We need the roof of a hydraulic grab's frame, 60 a year. Measure from the middle of its top face. A rotator sits there with eight M20 bolts on a 265 mm circle, two of them on each centreline, and two hoses need a 150 mm opening. A threaded plate, 360 mm long and 320 mm wide, lies flat against the underside. The frame's two upright side plates have their inner faces 286 mm either side of the middle and their top edges 168 mm down. Sloping end plates start 180 mm out along the length and fall at 45°. The roof passes on 87 kN of hanging weight and 80 kN of down push, outdoors. We're a plate shop and won't pay for dies.

The roof has to reach from a flat bolting face down to two side plates. Three plates would need two long welds right beside the bolts, so I bend it from one 15 mm blank, laser-cut, with two bends of 53°.

S355MC takes the 20 mm inside radius. That leaves a flat 321 mm wide underneath, just enough for the 320 mm threaded plate. The top is 360 mm long. The flanks widen to about 638 mm at their feet, so that their ends follow the sloping end plates. Their inner edges meet the side plates' top corners and leave a V for the weld.

The bolt holes are 21 mm, which gives the M20 bolts 0.5 mm all round. The two nearest the bends end about 18 mm from where the bends start. A hole wants two thicknesses there, 30 mm, or bending can pull it oval and eat up that play. So those two stay out of the laser-cut blank and are drilled after bending. The opening is 150 mm, as asked.

The part in build123d (millimetres):

```python
"""Hood. Top and flanks, bent from one plate. The origin is the middle of the rotator face."""

from math import cos, radians, sin, tan
from build123d import *

PLATE = 15                          # thickness of the side plates (cheeks) and the sloping end plates (collars)
HOOD_T = 15
HOOD_BEND_R = 20                    # in S355MC, which bends to one thickness
HOOD_TOP_X, HOOD_TOP_Y = 180, 178   # half sizes of the top, to the sharp corners
FLANK_ANGLE, FLANK_KNEE = 53, 17
CHEEK_Y = 301                       # outer face
THROAT_D = 150
BOLT_CIRCLE = 265
BOLTS = 8
BOLT_CLEAR_D = 21
COLLAR_ANGLE = 45
COLLAR_L = 218                      # down its slope
COLLAR_TOP_Y = 168
COLLAR_LAND = 2                     # left by the bevels at its ends
CHEEK_IN = CHEEK_Y - PLATE
BEND_OUT = HOOD_BEND_R + HOOD_T
TOP_FLAT_Y = HOOD_TOP_Y - BEND_OUT * tan(radians(FLANK_ANGLE / 2))
FLANK_L = (CHEEK_IN - TOP_FLAT_Y - HOOD_BEND_R * sin(radians(FLANK_ANGLE))) / cos(radians(FLANK_ANGLE))
_down = Vector(cos(radians(COLLAR_ANGLE)), 0, -sin(radians(COLLAR_ANGLE)))
_out = Vector(sin(radians(COLLAR_ANGLE)), 0, cos(radians(COLLAR_ANGLE)))
COLLAR_PLANE = Plane(Vector(HOOD_TOP_X, 0, 0) - _out * PLATE + _down * COLLAR_LAND, x_dir=_down, z_dir=_out)
_normal = Vector(0, sin(radians(FLANK_ANGLE)), cos(radians(FLANK_ANGLE)))
FLANK_PLANE = Plane(Vector(0, TOP_FLAT_Y, -BEND_OUT) + _normal * BEND_OUT, x_dir=(1, 0, 0), z_dir=_normal)
_a, _b = (FLANK_PLANE.to_local_coords(COLLAR_PLANE.from_local_coords(p)) for p in ((0, COLLAR_TOP_Y, 0), (COLLAR_L - COLLAR_LAND, CHEEK_Y, 0)))
FLANK_KNEE_X, FLANK_FOOT_X = (_a.X + (y - _a.Y) * (_b.X - _a.X) / (_b.Y - _a.Y) for y in (FLANK_KNEE, FLANK_L))


def flank_corners():
    return [(HOOD_TOP_X, 0), (FLANK_KNEE_X, FLANK_KNEE), (FLANK_FOOT_X, FLANK_L)]


with BuildPart() as hood:
    with BuildSketch():
        Rectangle(2 * HOOD_TOP_X, TOP_FLAT_Y, align=(Align.CENTER, Align.MIN))
    extrude(amount=-HOOD_T)
    with BuildSketch(Plane.XZ.offset(-TOP_FLAT_Y)):
        Rectangle(2 * HOOD_TOP_X, HOOD_T, align=(Align.CENTER, Align.MAX))
    revolve(axis=Axis((0, TOP_FLAT_Y, -BEND_OUT), (-1, 0, 0)), revolution_arc=FLANK_ANGLE)
    with BuildSketch(FLANK_PLANE):
        Polygon(*flank_corners(), *[(-x, y) for x, y in reversed(flank_corners())], align=None)
    extrude(amount=-HOOD_T)
    mirror(about=Plane.XZ)
    with BuildSketch():
        Circle(THROAT_D / 2)
        with PolarLocations(BOLT_CIRCLE / 2, BOLTS):
            Circle(BOLT_CLEAR_D / 2)
    extrude(amount=-HOOD_T, mode=Mode.SUBTRACT)

result = hood.part
```
